This is the screw closure for a sterile, single-use sample bottle. It must seal without a separate gasket, in any position, from -80 to 60 °C.

The bottle's neck is polypropylene. Measured down from its rim:
- bore 25.8 ± 0.05 mm, plain to 20 mm, with a lead-in 0.5 mm wide and 0.9 mm deep
- outside 28.9 mm
- thread 32 x 4 mm, right hand, one start, from 8.5 to 18.5 mm
- a 35.6 mm flange at 21.3 mm, which the closure must not touch

A gloved hand turns it with at most 2 N m. In the centrifuge, at 6,500 x g, its own weight presses it onto the rim. The empty bottle also stands upside down on it. It meets the sample, irradiation, ethanol and bleach. We need 1,000,000 a year, from a shop without hot runners.

With no gasket allowed, the closure's own wall has to be the spring. I mould it in high-density polyethylene, softer than the neck, and fold the roof down into a hollow plug with walls of about 0.9 mm, 1.1 mm at the bead. A bead 26.15 mm across squeezes 0.35 mm into the bore. The 25.65 mm root stays clear, so only the bead drags.

The bead stands 0.25 mm proud, a 2% squeeze as it springs off the core. The thread runs up to the roof so that the core can unscrew.

A 0.3 mm ridge lands on the rim as stop and second seal. It also carries the spin load: about 5 g at 6,500 x g is 320 N, or 8 MPa on its 0.45 mm crest. The skirt then ends 1.5 mm above the flange.

The sprue is cut off in a dimple, in a panel sunk 2 mm, so the bottle stands on a clean flat ring. Eighty fine ribs serve the glove.

The model, in build123d:

```python
"""Cap: z runs from its top to its mouth, in mm. The bottle's rim lands on the ridge at z = 1.8."""

import math
from build123d import *

BORE_D = 25.8
THREAD_D = 32
CAP_D, CAP_H, EDGE_R, DRAFT = 36, 21.6, 0.7, 0.75
BAND_H, BAND_STEP = 1.8, 0.45  # plain band at the mouth
RIBS, RIB_Z, RIB_R, RIB_H, RIB_DRAFT = 80, 0.8, 0.55, 0.4, 0.6
ROOF, CORNER_R = 1.5, 0.3
SKIRT_Z, ROOF_D, ROOF_R = 9, 31.3, 0.9  # past the neck's thread the skirt thickens, to lead its pull into the roof
MOUTH_D, LEAD_IN = 32.4, 0.6
SQUEEZE = 0.35  # of the plug's bead in the bore, on the diameter: the seal
PLUG_H, PLUG_WALL, GROOVE_W = 7, 0.9, 2.3  # hollow, so that it springs inward
BEAD_H, BEAD_LAND, BEAD_RAMP = 0.25, 0.6, 1.2  # only the bead touches: the plug's stiff root clears the bore
PANEL_Z, PANEL_T = 2, 1  # sunken panel
DIMPLE_D, DIMPLE_H = 3, 0.3  # hides the gate; the panel keeps its thickness under it
RIDGE_X, RIDGE_W, RIDGE_H = 13.9, 0.8, 0.3  # stop and face seal for the rim
PLUG_D = BORE_D + SQUEEZE
ROOT_D = PLUG_D - 2 * BEAD_H
UP = (Align.CENTER, Align.CENTER, Align.MIN)


def tan(degrees):
    return math.tan(math.radians(degrees))


def fold(wall, panel_z, bead_h=0):
    """One skin of the plug, that wall away from its groove: a ring of U section, closed by the panel."""
    inner, outer = ROOT_D / 2 - PLUG_WALL - GROOVE_W - wall, ROOT_D / 2 - PLUG_WALL + wall
    radius = (outer + bead_h - inner) / 2
    z = PLUG_H - PLUG_WALL + wall - radius
    if bead_h:
        flank = [(outer, 0), (outer, z - BEAD_LAND - BEAD_RAMP), (outer + bead_h, z - BEAD_LAND)]
    else:
        flank = [(outer + z * tan(DRAFT), 0)]
    with BuildPart() as skin:
        with BuildSketch(Plane.XZ):
            with BuildLine():
                nose = CenterArc((inner + radius, z), radius, 0, 180)
                Polyline(nose @ 1, (inner - (z - panel_z) * tan(DRAFT), panel_z), (0, panel_z), (0, 0), *flank, nose @ 0)
            make_face()
        revolve(axis=Axis.Z)
    return skin.part


band_z, band_r = CAP_H - BAND_H, CAP_D / 2 - BAND_H * tan(DRAFT)
root_r = band_r - BAND_STEP
top_r = root_r - band_z * tan(DRAFT)
rib_l = CAP_H - BAND_H / 2 - RIB_Z
with BuildPart() as rib:
    Cone(RIB_R - rib_l * tan(RIB_DRAFT), RIB_R, rib_l, align=UP)
    fillet(rib.edges().sort_by(Axis.Z)[0], RIB_R / 2)

with BuildPart() as cap:
    # Roof, skirt and band, with the thread and its lead-in
    with BuildSketch(Plane.XZ) as cup:
        Polygon((0, 0), (top_r, 0), (root_r, band_z), (band_r, band_z), (CAP_D / 2, CAP_H), (MOUTH_D / 2, CAP_H),
                (THREAD_D / 2, CAP_H - LEAD_IN), (THREAD_D / 2, SKIRT_Z), (ROOF_D / 2, ROOF), (0, ROOF), align=None)
        fillet(cup.vertices().sort_by_distance((ROOF_D / 2, ROOF))[0], ROOF_R)
    revolve(axis=Axis.Z)

    # Hollow plug; its bead springs off the core
    add(fold(PLUG_WALL, PANEL_Z + PANEL_T, BEAD_H))
    add(fold(0, PANEL_Z), mode=Mode.SUBTRACT)
    rings = cap.edges().filter_by(GeomType.CIRCLE)
    corners = [(ROOT_D / 2, 0, ROOF), (0, 0, PANEL_Z), (0, 0, PANEL_Z + PANEL_T), (CAP_D / 2, 0, CAP_H)]
    fillet(rings.group_by(Axis.Z)[0], EDGE_R)
    fillet([rings.filter_by_position(Axis.Z, p[2] - 0.01, p[2] + 0.01).sort_by_distance(p)[0] for p in corners], CORNER_R)

    # Gate dimple
    with Locations((0, 0, PANEL_Z + PANEL_T)):
        Cone(DIMPLE_D / 2 + PANEL_T, DIMPLE_D / 2, DIMPLE_H, align=UP)
    with Locations((0, 0, PANEL_Z)):
        Cone(DIMPLE_D / 2, DIMPLE_D / 2 - DIMPLE_H, DIMPLE_H, align=UP, mode=Mode.SUBTRACT)

    # Ridge under the rim
    with BuildSketch(Plane.XZ):
        with Locations((RIDGE_X, ROOF)):
            Trapezoid(RIDGE_W, RIDGE_H, 60, align=(Align.CENTER, Align.MIN))
    revolve(axis=Axis.Z)

    # Grip ribs
    with PolarLocations(top_r + RIB_Z * tan(DRAFT) + RIB_H - RIB_R, RIBS):
        with Locations(Location((0, 0, RIB_Z), (0, DRAFT, 0))):
            add(rib.part)

result = cap.part
```
